Sixteen times in each vehicle a removable cover, or a door's pivot, has to be held square to a steel wall, and one small piece is wanted for all of these places, 2,400 a year. The wall is a flat face to which the piece is fixed for good; the cover, 1.5 to 4 mm thick, lies square to it and has its hole 11.5 mm from the wall's face, for an M4 screw driven from outside with no access behind. Take a pull of 100 N on the screw, covers that come off often, and a dry indoor site.

A folded angle does this: one leg is welded to the wall and the other takes the screw. I cut it by laser from 4 mm S235, which gives an M4 thread almost six turns. A 2 mm angle would give fewer than three, and these screws are undone often.

Both legs are 22 mm long and the piece is 25 mm wide. With an inside bend radius of 4 mm the flat starts 8 mm from the back, and the thread's edge lies at 9.5 mm, clear of the bend. The other leg keeps 14 mm of flat against the wall for its weld.

A 100 N pull bends the angle with 100 x 11.5 / (25 x 4² / 6) = 17 MPa. The thread is cut after welding, through the cover's own hole, so weld distortion can't put the two out of line.

The model, in OpenSCAD:

```openscad
// Tab.

$fn = 96;

TAB = [22, 22, 25];
TAB_T = 4;
TAB_HOLE = 11.5;

size = TAB;
t = TAB_T;
hole = TAB_HOLE;
thread = 4;

reach = size[0];
drop = size[1];
width = size[2];
eps = 0.01;

function arc(centre, r, from, to, steps = $fn / 4) =
    [for (i = [0 : steps])
        let (a = from + (to - from) * i / steps)
        centre + r * [cos(a), sin(a)]];

// The section of a sheet: an angle with its outside corner at the origin and a bend of inside radius r.
module folded(reach, drop, t, r) {
    centre = [r + t, -r - t];
    polygon(concat(
        [[reach, 0]],
        arc(centre, r + t, 90, 180),
        [[0, -drop], [t, -drop]],
        arc(centre, r, 180, 90),
        [[reach, -t]]
    ));
}

difference() {
    rotate([90, 0, 0])
        linear_extrude(width, center = true)
            folded(reach, drop, t, t);
    translate([hole, 0, -t - eps])
        cylinder(d = thread, h = t + 2 * eps);
}
```
